This part floats on rubber in front of the quadcopter's nose, and carries the survey camera's holder, so that motor vibration doesn't blur the pictures. 100 a year, outdoors.

Datum: the middle of the plate, y to the left, z up.
- Four silicone balls, 11 mm across, at (±33, ±17). Their 6 mm necks snap into holes in sheet 2 mm thick.
- A pin runs through each of the two upper balls. Its 9 mm heads can't pass the 6 mm holes, so the plate stays on if a ball slips out.
- A fixed plate stands 8 mm behind, on the other ends of the balls.
- The camera's holder is bolted on in front with M3 at (±17, -10). Its locknuts, 4 mm high, may lie in the 8 mm gap.
- Cooling air for the aircraft passes through a 17 mm circle at (0, 8), which must stay open.

Landing load: 40 N down, 50 mm ahead of the plate.

The balls' necks set the thickness at 2 mm. Phenolic laminate in that gauge is stiff and light, and one routing pass makes the whole part. In rain it takes up a little water at its cut edges, but it doesn't corrode, and nothing here needs a close fit.

The body is 66 × 42 mm. Each ball gets a round ear of 14 mm, which leaves 4 mm of sheet round its 6 mm hole. The ears bring the plate to 80 × 48 mm, and 4 mm fillets run them into the body, since a sharp inner corner would start a crack.

The landing load tips the plate with 40 × 50 = 2,000 N mm. Over ball rows 34 mm apart that is about 29 N at each ball. The upper two pull 27 mm above the holder's bolts, which bends the plate there with 59 × 27 = 1,590 N mm. Its width of 66 mm, less the two bolt holes, carries it at some 40 MPa. Phenolic sheet bears about 100 MPa in bending.

The air hole is cut to the full 17 mm, and the two bolt holes are 3.4 mm.

The model, in build123d:

```python
"""Camera plate, drawn flat: x is the brief's y, y is its z, and z points forward from the rear face."""

import functools
from build123d import *

M3_CLEAR = 3.4
PLATE_T = 2
NOSE_Z, DAMPER_Y, DAMPER_UP, EAR_D = 144, 33, 17, 14
DAMPER_NECK = 6
DAMPERS = [(y * DAMPER_Y, z * DAMPER_UP) for y in (1, -1) for z in (1, -1)]
NOSE_PLATE_W, NOSE_PLATE_H = 66, 42
INLET_UP = 8
INLET_D = 17
TILT_Z = 134
FORK_SCREW = 17


def corners(sketch):
    """The vertices at which a sketch's outline kinks."""
    found = []
    for vertex in sketch.vertices():
        ways = [edge.tangent_at(end) for edge in sketch.edges() for end in (0, 1) if (edge @ end - Vector(vertex)).length < 1e-4]
        if len(ways) == 2 and ways[0].cross(ways[1]).length > 0.05:
            found.append(vertex)
    return found


@functools.cache
def eared_plate():
    """The plate's outline, with an ear and a hole for each damper ball, and the air inlet."""
    with BuildSketch() as outline:
        Rectangle(NOSE_PLATE_W, NOSE_PLATE_H)
        with Locations(*DAMPERS):
            Circle(EAR_D / 2)
        fillet(corners(outline.sketch), 4)
        with Locations(*DAMPERS):
            Circle(DAMPER_NECK / 2, mode=Mode.SUBTRACT)
        with Locations((0, INLET_UP)):
            Circle(INLET_D / 2, mode=Mode.SUBTRACT)
    return outline.sketch


FORK_SCREWS = [(side * FORK_SCREW, TILT_Z - NOSE_Z) for side in (1, -1)]

with BuildPart() as part:
    extrude(eared_plate(), amount=PLATE_T)
    with Locations(*FORK_SCREWS):
        Hole(M3_CLEAR / 2)

result = part.part
```
